Cover for an opening in a robot's deck, with three USB sockets facing up. Datum: centre of the opening, on the deck's face (mm).
- Opening: 24 in x, 76 in y. A foam gasket 4 wide surrounds it and must be pressed down to the deck's face.
- Deck threads: M3 at (±19.5, ±38).
- Socket module, bonded from below: body 20 × 70; three sockets, each 14.5 × 7, at y = −27, 0 and 27, standing 4 above the deck's face.
- Room: a wall at x = −25, walls at y = ±68, and turning knobs beyond x = 38.
- Load: a thumb on a plug, about 50 N. Boots and tools may scrape across, so nothing may stand proud.
- Plaster dust, splashes. 100 a year.

The panel has to press a gasket evenly and keep sockets and screw heads below its face. I mill it from 6061 aluminium, 48 × 96 × 5 mm. This covers the gasket's outer edge, at 32 × 84 mm, with 6 mm or more to spare, and leaves 1 mm to the wall at x = −25.

With 5 mm of thickness the sockets end 1 mm below the surface. Their slots are 17 × 8 mm. That leaves a land of 1.5 mm along each long side of the module's body for the bond.

At each screw a pocket 7.6 mm wide goes down to 2 mm of floor. The button head is about 1.7 mm high in 3 mm of depth, so it stays under the face. The pockets run out through the long edges. The screws lie outside the gasket, so their holes don't cut into it.

The gasket seals only the opening. The sockets face up, and with nothing over them plaster dust and splashes would fall straight in. So each idle socket gets a soft rubber stopper, three to a panel. Its head is 7 mm wide and at most 0.8 mm thick, and lies on the socket below the face.

A head 15 mm long would overhang the socket by only 0.25 mm at each end, too little for a fingernail to catch. I make it 18.5 mm long, so that one end runs 3.75 mm past the socket as a lip. The lip lies over a round hollow, 12 mm wide and 3 mm deep, which gives the nail 7 mm in front of the lip and 2 mm under it. Each slot has a hollow at both ends, so the module can be bonded in either way round. The hollows keep 2 mm of floor, so they let nothing through.

The part in build123d (millimetres):

```python
"""Port panel."""

import math
from functools import cache
from build123d import *

port_l = 48
port_w = 96
port_h = 5
port_pitch = 27
port_screws = [(x, y) for x in (-19.5, 19.5) for y in (-38, 38)]
nail_hollows = [(x, y) for x in (-12, 12) for y in (-port_pitch, 0, port_pitch)]  # a fingernail lifts the stopper's lip here
clearance = {2.5: 2.9, 3: 3.4, 4: 4.5, 5: 5.5, 6: 6.6}


def rounds(points, d, z0, z1, plane=Plane.XY, mode=Mode.ADD):
    with Locations(plane), Locations(*[(x, y, (z0 + z1) / 2) for x, y in points]):
        Cylinder(d / 2, abs(z1 - z0), mode=mode)


def drill(points, d, z0, z1, plane=Plane.XY):
    rounds(points, d, z0, z1, plane, Mode.SUBTRACT)


@cache
def make_port_panel():
    with BuildPart() as p:
        with BuildSketch():
            RectangleRounded(port_l, port_w, 3)
            with GridLocations(0, port_pitch, 1, 3):
                RectangleRounded(17, 8, 2, mode=Mode.SUBTRACT)
        extrude(amount=port_h)
        with BuildSketch(Plane.XY.offset(2)), Locations(*[(math.copysign(abs(x) + 5, x), y) for x, y in port_screws]):
            SlotCenterToCenter(10, 7.6)
        extrude(amount=port_h, mode=Mode.SUBTRACT)
        drill(port_screws, clearance[3], 0, port_h)
        drill(nail_hollows, 12, 2, port_h)
    return p.part


result = make_port_panel()
```
